This floor pan of a pool robot carries everything else and closes the hull its pump sucks on. In mm: x from the middle, y back from the front axle, z from the pool floor.
- Basket, 194 × 104 at z 195 with its corners cut off by 17, tapering 2.5° downward, stands at y 205, z 22. Dirt enters beneath it.
- Motor unit: feet at x ±58, y 48 and 114, screwed from below.
- Side frames: 4.2 screws at (y, z) 0, 93; 36, 33; 277, 42; also left 172, 62, right 236, 55. A 13.9 drive shank enters left at 40.5, 66.
- Roller, 72 across, at -25, 35.
- Shell seats along (y, z) -40, 105; 2, 148; 340, 165. Screws: (±116, 120, 206.5), (±115.5, 196, 213.5).
- Rubber outlet valve, left wall at 235, 43: two 4 mm pegs, 19 apart vertically.
- Trim weight, 32 × 60 × 16, at (-112, 74).
- Chlorinated water; no trapped air; 20,000 yearly.

So many fixings at set places, 20,000 times a year, call for one injection moulding. Glass-filled PP is stiff and stands chlorine. Walls are 2.5 mm with 1° of draft. The tub opens upward, and a slide each side forms the holes in its walls.

The floor lies at z 14. Its 136 × 28 mm inlet has a collar up to z 31, and a ring round it carries the basket at z 22, so dirt can't creep underneath. Four corner ribs follow the basket's taper and lean away above z 122 to lead it in.

A flange follows the shell's seating line, since a gap there would let water bypass the basket. The bosses for the side frames' screws stand on the floor, the front pair on the arch over the roller, and are cored from below, which avoids thick lumps. The four tall shell posts are hollow too, with 2 mm vents so that they flood. Without vents, the eight cores under the side frames' screws would hold about 15 ml of air, where none is allowed. So each has a 2 mm vent through the outer wall into its top, centred 5.4 mm below the screw's axis, which the slides form. The vent's top is 0.1 mm under the core's roof, so that its pin shuts wholly on the core's side; that leaves less than 0.1 ml in all eight. Four windows of 25 × 17 mm in the left wall serve the valve.

CAD program (CadQuery, mm):

```python
"""Chassis."""

import math
import cadquery as cq

SIDES = (1, -1)  # left, right
WALL = 2.5
DRAFT = 1.0
BIG_PILOT, BIG_CLEAR, BIG_BOSS = 3.3, 4.6, 8.6  # 4.2 x 13 and 4.2 x 19
FRONT_AXLE = (0, 66)
MODULE = 1.5
RING_Z, PINION_Z, ROLLER_Z = 72, 18, 19
SHANK_D = 13.9
DRIVE_AXLE = (MODULE * (RING_Z - PINION_Z) / 2, FRONT_AXLE[1])
ROLLER_HEIGHT = 35
ROLLER_AXLE = (-math.sqrt((MODULE * (RING_Z - ROLLER_Z) / 2) ** 2 - (FRONT_AXLE[1] - ROLLER_HEIGHT) ** 2), ROLLER_HEIGHT)
FLOOR_Z = 14
CHASSIS_X, CHASSIS_REAR = 138, 294
CHASSIS_PLAN = [(0, -54, 300), (70, -49, 150), (CHASSIS_X, -32, 30), (CHASSIS_X, CHASSIS_REAR, 28)]
CHASSIS_TOP = [(-90, 100), (-40, 105), (2, 148), (340, 165)]  # (y, z) of the flange that closes it against the shell
ARCH_R = 37.5
RIB_PITCH, FRONT_RIB_COUNT, SIDE_RIB_FROM, SIDE_RIB_Z, SIDE_RIB_COUNT = 6.5, 43, 172, 88, 20
INTAKE_Y, INTAKE_W, INTAKE_L, INTAKE_TOP = 205, 136, 28, 31
GUIDE_PLAY, GUIDE_TOP, GUIDE_LEAD = 0.8, 122, 25  # four ribs guide the basket's corners
PEG_D = 4
DIVERTER_Y = 235
DIVERTER_Z = 43
DIVERTER_BAR = 10
PORT_W, PORT_H, PORT_BAR = 25, 17, 2  # each of its four windows
WEEP_AT, WEEP_D = (100, 284), 4
POST_D, POST_DRAFT, POST_VENT = 26, 1.2, 2
FLANGE_PLAY, FLANGE_VENT, VENT_D = 0.05, (40, 301), 3
WEIGHT_AT = (-112, 74)
WEIGHT_W = 31.75
WEIGHT_L = 60
WEIGHT_T = 15.88
FRAME_SCREWS = {side: [(0, 93), (36, 33), middle, (277, 42)] for side, middle in zip(SIDES, ((172, 62), (236, 55)))}  # driven from outside, in deep wells
FRAME_SCREW_L = 19
FRAME_HEAD = 143.5
FRAME_BOSS_W = 11
FRAME_BOSS_IN = 120.5
RAKE = math.tan(math.radians(5.5))
RIM, DECK, SHELL_WALL = 208, 205.5, 2.8
SKIN = {RIM: [(0, -22), (50, -19), (95, -8), (122, 13), (133, 50), (134, 110), (128, 180), (117, 235), (100, 262), (55, 275), (0, 278)],
        180: [(0, -40), (55, -37), (104, -25), (136, 1), (149, 45), (152, 110), (150, 185), (142, 248), (120, 281), (64, 293), (0, 296)],
        135: [(0, -57), (58, -53), (112, -42), (147, -14), (161, 40), (164, 110), (164, 192), (157, 265), (134, 302), (70, 315), (0, 318)],
        75: [(0, -67), (58, -62), (114, -51), (151, -22), (164, 37), (167, 110), (168, 194), (162, 271), (139, 309), (72, 323), (0, 326)]}
SHELL_SCREWS = [(116, 120), (115.5, 196)]
WELL_DEPTH = 8
BOX_FEET = [(x, y) for x in (-58, 58) for y in (48, 114)]
BASKET_X = 97
BASKET_L = 104
BASKET_Z = 22
BASKET_TOP = 195
BASKET_TAPER = 2.5
BASKET_CORNER = 17


def tan(degrees):
    return math.tan(math.radians(degrees))


def bearing_of(point, about):
    return math.degrees(math.atan2(point[1] - about[1], point[0] - about[0]))


def both_sides(half):
    """An outline that is symmetric about x = 0, from its left half."""
    return half + [(-x, *rest) for x, *rest in reversed(half) if x]


def oblong(width, length, radius=0, at=(0, 0)):
    return [(at[0] + i * width / 2, at[1] + j * length / 2, radius) for i, j in ((1, -1), (1, 1), (-1, 1), (-1, -1))]


def outline(corners, inset=0, z=0):
    """The edges through corners (x, y, radius) at height z, moved in all round by inset."""
    points = [cq.Vector(c[0], c[1], z) for c in corners]
    hand = math.copysign(1, sum(a.cross(b).z for a, b in zip(points, points[1:] + points[:1])))
    edges, ends = [], []
    for k, corner in enumerate(corners):
        come, go = (points[k] - points[k - 1]).normalized(), (points[(k + 1) % len(points)] - points[k]).normalized()
        turn = math.atan2(come.cross(go).z, come.dot(go))
        left = cq.Vector(0, 0, 1).cross(come + go).normalized()
        tip = points[k] + left * (hand * inset / math.cos(turn / 2))
        if len(corner) > 2 and corner[2]:
            radius = max(corner[2] - inset * math.copysign(1, hand * turn), 0.3)
            run, sag = radius * math.tan(abs(turn) / 2), radius * (1 / math.cos(turn / 2) - 1)
            ends.append((tip - come * run, tip + left * math.copysign(sag, turn), tip + go * run))
        else:
            ends.append((tip,))
    for this, following in zip(ends, ends[1:] + ends[:1]):
        edges += [cq.Edge.makeThreePointArc(*this)] if len(this) > 1 else []
        edges.append(cq.Edge.makeLine(this[-1], following[0]))
    return edges


def cap(edges):
    return cq.Face.makeFromWires(cq.Wire.assembleEdges(edges))


def drafted_wall(foot, head):
    """The plane or cone between an edge of the foot and its fellow of the head."""
    a, b = foot.startPoint(), foot.endPoint()
    c, d = head.endPoint(), head.startPoint()
    if foot.geomType() == "LINE":
        return cq.Face.makeFromWires(cq.Wire.makePolygon([a, b, c, d], close=True))
    centre = foot.arcCenter()
    first, last = a - centre, b - centre
    section = cq.Face.makeFromWires(cq.Wire.makePolygon([a, d, head.arcCenter(), centre], close=True))
    wedge = cq.Solid.revolve(section, math.degrees(first.getAngle(last)), centre, centre + first.cross(last).normalized())
    return next(f for f in wedge.Faces() if f.geomType() == "CONE")


def prism(corners, start, end, draft=DRAFT, inset=0):
    """The outline at z = start, drawn to z = end, and narrowing that way by the draft."""
    foot = outline(corners, inset, start)
    if not draft:
        return cq.Solid.extrudeLinear(cap(foot), cq.Vector(0, 0, end - start))
    head = outline(corners, inset + abs(end - start) * tan(draft), end)
    walls = [drafted_wall(low, high) for low, high in zip(foot, head)]
    return cq.Solid.makeSolid(cq.Shell.makeShell([cap(foot), cap(head), *walls]))


def side_view(corners, start=-250, end=250, draft=0, inset=0):
    """An outline (y, z), drawn along x."""
    return prism(corners, start, end, draft, inset).moved(cq.Location(cq.Plane.named("YZ")))


def boss(diameter, start, end, at=(0, 0), draft=0.6):
    """A round boss or core pin, of that diameter at z = start, narrowing toward z = end."""
    foot, way, length = cq.Vector(at[0], at[1], start), cq.Vector(0, 0, math.copysign(1, end - start)), abs(end - start)
    if not draft:
        return cq.Solid.makeCylinder(diameter / 2, length, foot, way)
    return cq.Solid.makeCone(diameter / 2, diameter / 2 - length * tan(draft), length, foot, way)


def hole(diameter, start, end, at=(0, 0)):
    return boss(diameter, start, end, at, 0)


def pilot(diameter, mouth, depth, at=(0, 0)):
    """The cored hole of a thread-forming screw; depth is negative if it runs down."""
    return boss(diameter + 0.1, mouth - math.copysign(0.5, depth), mouth + depth, at, 0.55)


def raked(height, y):
    return height + RAKE * y


def smooth(half, inset=0):
    """The points of a whole smooth outline, moved in by inset."""
    points = [cq.Vector(*p) for p in both_sides(half)]
    return [p + cq.Vector(0, 0, 1).cross(points[(k + 1) % len(points)] - points[k - 1]).normalized() * inset for k, p in enumerate(points)]


def hoop(points):
    """A smooth closed line that starts and ends on the middle plane."""
    way = cq.Vector((points[1].x - points[-1].x) / 2, 0, 0)
    halves = (points[: len(points) // 2 + 1], points[len(points) // 2 :] + points[:1])
    back = cq.Vector((halves[1][1].x - halves[0][-2].x) / 2, 0, 0)
    return cq.Wire.assembleEdges([cq.Edge.makeSpline(half, tangents=ends, parameters=list(range(len(half))), scale=False) for half, ends in zip(halves, ([way, back], [back, way]))])


def on_rake(points, height):
    return [cq.Vector(p.x, p.y, raked(height, p.y)) for p in points]


def mirrored(points):
    return [(s * x, y) for x, y in points for s in SIDES]


def skin(inset=0):
    slants = (1.3, 1.15, 1.03, 1)  # the flatter the wall, the wider it is in plan
    return cq.Solid.makeLoft([hoop(on_rake(smooth(half, inset * slant), height)) for (height, half), slant in zip(SKIN.items(), slants)])


def well_floor(at):
    """Height of the floor of a screw well in the shell's deck."""
    return round(raked(DECK, at[1]) - WELL_DEPTH)


def chassis_side(z):
    """Where the chassis's side wall is, outside, at that height."""
    return CHASSIS_X + (z - FLOOR_Z) * tan(DRAFT)


def left_plane():
    """The outside of the left wall, which leans by its draft, about the middle of the port; local y points up."""
    return cq.Location(cq.Plane((chassis_side(DIVERTER_Z), DIVERTER_Y, DIVERTER_Z), (0, 1, 0), (1, 0, -tan(DRAFT))))


def tub(inset):
    y, z = ROLLER_AXLE
    arch = [(-100, -10), (y + ARCH_R + 1.4, -10), (y + ARCH_R, z + ARCH_R, ARCH_R - 1), (-100, z + ARCH_R)]
    body = prism(both_sides(CHASSIS_PLAN), FLOOR_Z + inset, 180 + inset, -DRAFT, inset * (1 - tan(DRAFT)))
    return body.cut(side_view(arch, inset=-inset))


def below_flange(drop=0):
    return side_view([(CHASSIS_TOP[0][0], -50), *CHASSIS_TOP, (CHASSIS_TOP[-1][0], -50)]).translate(cq.Vector(0, 0, -drop))


def wall_ribs():
    """The ribbed band under the shell's nose, and the ribs of the rear quarters."""
    found = []
    limit = below_flange(1.5)
    for level, bottom, start, count in ((104, ROLLER_AXLE[1] + ARCH_R + 0.5, None, FRONT_RIB_COUNT // 2 + 1), (158, SIDE_RIB_Z, SIDE_RIB_FROM, SIDE_RIB_COUNT)):
        edges = outline(both_sides(CHASSIS_PLAN), -(level - FLOOR_Z) * tan(DRAFT))[:8]  # from the nose, round the left side, to the rear
        path = cq.Wire.assembleEdges(edges)
        if start is None:
            first = edges[0].Length() / 2  # the middle of the nose
        else:
            first = sum(e.Length() for e in edges[:5]) + start - edges[5].startPoint().y  # on the straight side
        for k in range(count):
            t = (first + k * RIB_PITCH) / path.Length()
            p, along = path.positionAt(t), path.tangentAt(t)
            heading = math.degrees(math.atan2(-along.x, along.y))
            rib = prism([(-3.6, -2.7), (2, -2), (2, 2), (-3.6, 2.7)], level + 20, bottom, 0.7)
            for s in SIDES[: 1 + (p.x > 1)]:
                place = cq.Location(cq.Vector(s * p.x, p.y, 0), cq.Vector(0, 0, 1), 90 + s * (heading - 90))
                found.append(rib.moved(place).intersect(limit))
    return found


def on_side(side, y, z):
    """A frame on an axle: local z is the distance from the middle toward that side, local x points to the rear."""
    return cq.Location(cq.Plane((0, y, z), (0, 1, 0), (side, 0, 0)))


def frame_seat(y, z):
    """The floor of the spot face that a side frame's stem stands in; the wall curves away at the rear corner."""
    radius = CHASSIS_PLAN[-1][2]
    past = max(y + BIG_BOSS / 2 - (CHASSIS_REAR - radius), 0)
    return chassis_side(z) - 0.6 - radius + math.sqrt(radius**2 - past**2)


def frame_bosses(inset):
    """The bosses that take the frame screws stand on the floor, the front pair on the roller's arch; with an inset, the flutes that core them from below."""
    for s, places in FRAME_SCREWS.items():
        for y, z in places:
            top, outer = (z - BIG_BOSS / 2, frame_seat(y, z) - WALL) if inset else (z + BIG_BOSS / 2, CHASSIS_X)
            yield prism(oblong(outer - FRAME_BOSS_IN - inset, FRAME_BOSS_W - 2 * inset, at=(s * (outer + FRAME_BOSS_IN + inset) / 2, y)), top, FLOOR_Z - 1, -0.6)


def side_holes(side, reach=150):
    """Spot faces and pilot holes for a side frame's screws, and vents for their bosses' cores; on the left, the pinion's way in."""
    found = []
    for y, z in FRAME_SCREWS[side]:
        seat = frame_seat(y, z)
        screw = boss(BIG_BOSS + 0.3, seat, reach, draft=-0.6).fuse(pilot(BIG_PILOT, seat, FRAME_HEAD - FRAME_SCREW_L - 1.2 - seat))
        found.append(screw.moved(on_side(side, y, z)))
        vent = hole(POST_VENT, seat - WALL - 1, reach)
        found.append(vent.moved(on_side(side, y, z - BIG_BOSS / 2 - 0.1 - POST_VENT / 2)))  # just under each core's roof, so that it floods
    if side > 0:
        found.append(hole(SHANK_D + 0.3, 133, reach).moved(on_side(side, *DRIVE_AXLE)))
    return found


DIVERTER_PEGS = [(0, s * (PORT_H + PORT_BAR) / 2) for s in SIDES]


def diverter_holes(start, end):
    windows = [prism(oblong(PORT_W, PORT_H, 2, (s * (PORT_W + DIVERTER_BAR) / 2, y)), start, end, 0) for s in SIDES for _, y in DIVERTER_PEGS]
    return [tool.moved(left_plane()) for tool in windows + [hole(PEG_D, start, end, at) for at in DIVERTER_PEGS]]


def basket_guides():
    """A rib at each of the basket's corners: it follows the taper, and falls away above as a lead-in."""
    edge = lambda z: GUIDE_PLAY - (BASKET_TOP - z) * tan(BASKET_TAPER)
    top = GUIDE_TOP + GUIDE_LEAD
    side = prism([(edge(FLOOR_Z), FLOOR_Z), (26, FLOOR_Z), (12, top), (9, top), (edge(GUIDE_TOP), GUIDE_TOP)], -5, 5, 0).moved(cq.Location(cq.Plane.named("XZ")))
    rib = side.intersect(prism(oblong(80, 1.6), top, FLOOR_Z, -0.5))
    corner = (BASKET_X - BASKET_CORNER / 2, (BASKET_L - BASKET_CORNER) / 2)
    return [rib.moved(cq.Location(cq.Vector(i * corner[0], INTAKE_Y + j * corner[1], 0), cq.Vector(0, 0, 1), bearing_of((i, j), (0, 0)))) for i in SIDES for j in SIDES]


def intake(start, end, draft, outset=0):
    return prism(oblong(INTAKE_W, INTAKE_L, 6, (0, INTAKE_Y)), start, end, draft, -outset)


def post_top(at):
    return well_floor(at) - WALL


def make_chassis():
    floor = FLOOR_Z + WALL
    posts = mirrored(SHELL_SCREWS)

    standing = [intake(floor - 1, INTAKE_TOP - 1.5, DRAFT, 2).fuse(intake(INTAKE_TOP - 1.5, INTAKE_TOP, 30, 2 - (INTAKE_TOP - 0.5 - floor) * tan(DRAFT)))]
    standing.append(intake(floor - 1, BASKET_Z, DRAFT, 8).cut(intake(floor - 2, BASKET_Z + 1, -DRAFT, 6)))  # the basket stands on this ring, which keeps dirt from passing under it
    notch = prism(oblong(WEIGHT_W + 0.6, WEIGHT_L, at=WEIGHT_AT), floor - 2, floor + 5, -DRAFT)
    standing += [prism(oblong(280, 2, at=(0, y)), floor - 1, floor + 4).cut(notch) for y in (22, 87, 148, 256)]  # floor ribs
    standing += [boss(15, floor - 1, floor + 3, at).cut(hole(10.4, floor, floor + 4, at)) for at in BOX_FEET]  # sockets for the motor box's feet
    standing.append(boss(BIG_BOSS, floor + WEIGHT_T - 0.2, floor - 1, WEIGHT_AT, -0.6))  # the trim weight lies over it, in a rib's notch
    room = tub(WALL).cut(*standing, *frame_bosses(0), *basket_guides()).clean()

    chassis = tub(0).intersect(below_flange())
    flange = below_flange().cut(below_flange(WALL + 0.5)).intersect(skin(SHELL_WALL + FLANGE_PLAY))  # the shell seats on this flange, so that the pump draws through the basket
    chassis = chassis.fuse(flange).clean()
    chassis = chassis.fuse(*wall_ribs()).clean()
    chassis = chassis.cut(room).clean()
    chassis = chassis.fuse(*[boss(POST_D, FLOOR_Z, post_top(at) - 12, at, POST_DRAFT).fuse(boss(BIG_BOSS + 0.4, post_top(at) - 13, post_top(at), at)) for at in posts]).clean()

    holes = [boss(POST_D - 2 * WALL, FLOOR_Z - 0.1, post_top(at) - 12 - WALL, at, POST_DRAFT) for at in posts]
    holes += [pilot(BIG_PILOT, post_top(at), -12, at) for at in posts]
    holes += [hole(POST_VENT, post_top(at) - 16, post_top(at) - 11, (at[0], at[1] + 5.6)) for at in posts]  # so that the hollow posts flood
    holes += [hole(VENT_D, 158, 166, at) for at in mirrored([FLANGE_VENT])]  # and the room under the flange
    holes += [intake(FLOOR_Z - 1, INTAKE_TOP + 1, DRAFT), *frame_bosses(WALL)]
    holes += [hole(BIG_CLEAR, FLOOR_Z - 1, floor + 1, at) for at in BOX_FEET] + [hole(WEEP_D, FLOOR_Z - 1, floor + 1, at) for at in mirrored([WEEP_AT])]
    holes.append(pilot(BIG_PILOT, floor + WEIGHT_T - 0.2, -WEIGHT_T, WEIGHT_AT))
    return chassis.cut(*holes, *side_holes(1), *side_holes(-1), *diverter_holes(-WALL - 1, 1)).clean()


result = cq.Workplane(obj=make_chassis())
```
